Near the floor, along the front and rear of an indoor stool, a rail keeps two outward-leaning legs from spreading. Datum: floor level, midway between the legs.

- The legs' inner faces are 158.2 mm either side of the middle at a height of 88 mm. They lean 7.5°, closer together at the top.
- Each leg is 28 mm deep front to back. The rail is flush with it on both faces.
- Each leg has a round-ended mortise, square to its face and centred at that height: 28 mm high, 10 mm wide, 30.5 mm deep. Its mouth is rounded 2 mm.
- The leg has to slide on in a straight line at assembly.
- Pull along the rail: 205 N, with a heavy sitter over one leg.
- Bending at each end: about 25 N·m when the stool is pushed lengthwise.
- 4,000 are needed a year.

Pull is the steady duty here, and it is small: 205 N over about 1,080 mm² of flat tenon cheek is 0.2 MPa in the glue. Bending at the ends decides more. The tenon fills the mortise less 0.1 mm for glue. At 25 N·m it sees about 24 MPa, where clear ash breaks near 100.

The rail is ash, 28 mm thick to be flush and 40 mm high, which gives the tenon a shoulder of about 6 mm above and below. That leaves 68 mm free above the floor.

Shoulders are sawn at 7.5° to meet the legs. The tenons stand square to them, not in line with the rail, so that each leg can slide straight on. They are 30 mm long, with 0.5 mm left at the tip for glue. Both are routed with the rail lying flat, and their edges are round like the mortise ends. Long edges are rounded 1.5 mm.

The part in FreeCAD (millimetres):

```python
"""Long stretcher. The origin is the rail's middle, 88 mm above the floor."""

from math import cos, radians, tan

import FreeCAD as App
import Part
from FreeCAD import Vector

SPLAY = 7.5
LEG_W, LEG_T = 40, 28
FOOT_X = 190
RAIL_H, RAIL_T = 40, LEG_T  # flush with the legs on both faces
STRETCHER_Z = 88  # middle of a long stretcher, above the floor
EDGE_R = 1.5  # on the rails
TENON_T = 10
LONG_STRETCHER_TENON = (28, 30, 0)  # wide, long, drop
GLUE_PLAY = 0.1
ROOT_R = 2  # at a tenon's root and on the mortise's mouth, which leads it in
COS, TAN = (f(radians(SPLAY)) for f in (cos, tan))


def long_shoulder(height):
    """The right-hand shoulder of a long rail whose middle is at that height."""
    x = FOOT_X - height * TAN - LEG_W / 2 / COS
    # X points out of the shoulder, Z up along it
    return App.Placement(Vector(x, 0, 0), App.Rotation(Vector(0, 1, 0), -SPLAY))


def joint_edges(shape, middle, wide):
    """Selects the edges where a tenon with its root's middle there meets the shoulder."""
    reach = Vector(TENON_T / 2, TENON_T, wide / 2)
    low, high = middle - reach, middle + reach
    box = App.BoundBox(low.x, low.y, low.z, high.x, high.y, high.z)
    return [e for e in shape.Edges if all(box.isInside(v.Point) for v in e.Vertexes)]


def slot(length, width):
    """A face with round ends, long in Z, about the origin of the YZ plane."""
    r = width / 2
    h = length / 2 - r
    a, b = Vector(0, r, -h), Vector(0, r, h)
    c, d = Vector(0, -r, h), Vector(0, -r, -h)
    return Part.Face(Part.Wire([
        Part.LineSegment(a, b).toShape(),
        Part.Arc(b, Vector(0, 0, h + r), c).toShape(),
        Part.LineSegment(c, d).toShape(),
        Part.Arc(d, Vector(0, 0, -h - r), a).toShape(),
    ]))


shoulder = long_shoulder(STRETCHER_Z)
wide, long, drop = LONG_STRETCHER_TENON
root = shoulder.multiply(App.Placement(Vector(0, 0, -drop), App.Rotation()))

waste = Part.makeBox(RAIL_H, 2 * RAIL_H, 2 * RAIL_H, Vector(0, -RAIL_H, -RAIL_H))
waste.Placement = shoulder
tongue = slot(wide - GLUE_PLAY, TENON_T - GLUE_PLAY).extrude(Vector(long, 0, 0))
tongue.Placement = root

half = Part.makeBox(FOOT_X, RAIL_T, RAIL_H, Vector(0, -RAIL_T / 2, -RAIL_H / 2))
half = half.makeFillet(EDGE_R, [e for e in half.Edges if e.BoundBox.XLength > 1])
half = half.cut(waste).fuse(tongue).removeSplitter()
half = half.makeFillet(ROOT_R, joint_edges(half, root.Base, wide))

rail = half.fuse(half.mirror(Vector(0, 0, 0), Vector(1, 0, 0))).removeSplitter()

result = rail
Part.show(result)
```
